- Sits on each end of every stator tooth and keeps the coil off the steel at the turn. Motor supply: 380 V class.
- Datum: end face of the stack; radii from the motor's axis.
- Tooth: 13 mm wide, from its shoe at radius 53 to the yoke at 72.5; twelve teeth at 30°.
- Hole in the stack for location: 2.8 across at radius 73.5.
- Paper 0.25 thick lines the slots, along the tooth's flanks, shoe and yoke, and stands out 2.5 past the stack.
- Coil: 116 turns of 0.9 mm wire, wound in place. Its depth grows from 5.9 at the shoe to 10.7 at the yoke.
- The winding needle is 2.9 wide and passes between neighbouring shoes, which stand 3.5 apart.
- Connecting wires must be tied down near the yoke.
- Stay outside radius 51 and within 20 mm of the stack.
- Insulation class F, varnished.
- 144,000 a year.

At 144,000 a year this is an injection moulding. Glass-filled PBT is stiff under winding tension, and the V0 grade resists flame. Class F is hard on PBT, so its life at temperature has to be tested.

A saddle 12.8 mm wide fits between the two papers. It lifts the wire 4 mm off the stack, and its 1.5 mm edge radii spare the enamel. Its underside is hollowed 2.2 mm deep, which keeps the roof and sides near 1.8 mm. It is 18.9 mm long, which brings the ends under the cheeks to 1.8 too; with a hollow of 16.7 mm they would be 2.9 mm thick and could sink. The hollow also trims the peg's foot, which would otherwise stand 0.25 mm into it and catch the mould's core. At that foot the end is still 2.8 mm thick, over a width of 3 mm, and can sink a little.

The cheeks are 1.4 mm thick at the foot; draft thins the inner one to 1.1 at its top and the outer one to 1.0. The inner one is 10 mm high and the outer one 15, just over the coil's 9.9 and 14.7 mm. The coil is 25.2 mm wide at the inner one. A straight-sided cheek of 23 mm would let the needle by, but would stop 1.1 mm short of the coil on each side and leave the outermost turn nothing to lean on. So the sides slant along the slot's opening: the cheek is 24.7 mm wide towards the coil and 24 towards the bore. Neighbouring cheeks then stand 3.5 mm apart, like the shoes, and the saddle's play can take 0.2 of that, which still passes the needle. The cheek ends 0.3 mm short of the coil on each side, or 0.4 with the play. That is less than half a wire, so the outermost turn bears on it. A tapered peg, 2.5 mm at its root, drops into the 2.8 mm hole and locates the piece. It has play and doesn't grip, so the winding fixture must hold the piece on the stack until the first turns do. Two notches in the outer cheek take the ties. They are open at the top, so each tie must also pass under the coil's top turns to hold the wires down. All of it draws along one axis, so the mould needs no slides.

The part in CadQuery (millimetres):

```python
"""Tooth insulator. A saddle on the tooth's end, between two liners and two cheeks, with a peg in the stack. z = 0 is the end of the stack."""

import cadquery as cq

TOOTH_W = 13
SHOE_X = 53
YOKE_X = 72.5
SADDLE_T, SADDLE_R, SADDLE_PLAY, CHEEK_T = 4, 1.5, 0.1, 1.4
PEG_X = 73.5
PEG_D = 2.5
PEG_L = 3
INNER_CHEEK, OUTER_CHEEK = (24.7, 10), (36, 15)  # width, height
CHEEK_SLANT = 0.375  # the inner cheek narrows so much on each side towards the bore, along the slot's opening

CHEEK_IN, CHEEK_OUT = SHOE_X - SADDLE_PLAY, YOKE_X + SADDLE_PLAY

half, start = TOOTH_W / 2 - SADDLE_PLAY, CHEEK_IN - CHEEK_T / 2
insulator = (
    cq.Workplane("YZ")
    .workplane(offset=start)
    .polyline([(-half, 0), (half, 0), (half - 0.05, SADDLE_T), (0.05 - half, SADDLE_T)])
    .close()
    .extrude(CHEEK_OUT - CHEEK_IN + CHEEK_T)
    .edges("|X and >Z")
    .fillet(SADDLE_R)
)
for x, (width, height), slant in ((start, INNER_CHEEK, CHEEK_SLANT), (CHEEK_OUT + CHEEK_T / 2, OUTER_CHEEK, 0)):
    near, far = x - CHEEK_T / 2, x + CHEEK_T / 2
    cheek = (
        cq.Workplane("XY")
        .polyline([(near, slant - width / 2), (far, -width / 2), (far, width / 2), (near, width / 2 - slant)])
        .close()
        .extrude(height, taper=0.8)
    )
    insulator = insulator.union(cheek)
insulator = insulator.union(
    cq.Workplane(obj=cq.Solid.makeCone(PEG_D / 2 + 0.3, PEG_D / 2 + 0.2, CHEEK_T, cq.Vector(PEG_X, 0, 0)))
)

# The hollow leaves 1.8 all round; it comes after the peg's foot and trims it, so that the core draws
hollow = (
    cq.Workplane("XY", origin=((SHOE_X + YOKE_X) / 2, 0, 0))
    .placeSketch(
        cq.Sketch()
        .rect(CHEEK_OUT - CHEEK_IN + 2 * (CHEEK_T - 1.8), 2 * (half - 1.8))
        .vertices()
        .fillet(1.5)
    )
    .extrude(SADDLE_T - 1.8, taper=2)
)
insulator = insulator.cut(hollow)
insulator = insulator.union(
    cq.Workplane(
        obj=cq.Solid.makeCone(PEG_D / 2, PEG_D / 2 - 0.25, PEG_L, cq.Vector(PEG_X, 0, 0), cq.Vector(0, 0, -1))
    )
)

# Notches that take the ties round the connecting wires
top = OUTER_CHEEK[1]
for y in (-half - 3, half + 3):
    notch = (
        cq.Workplane("YZ")
        .workplane(offset=CHEEK_OUT - 1)
        .polyline([(y - 1.2, top), (y - 1, top - 4), (y + 1, top - 4), (y + 1.2, top)])
        .close()
        .extrude(4)
        .edges("|X and <Z")
        .fillet(0.8)
    )
    insulator = insulator.cut(notch)

result = insulator
```
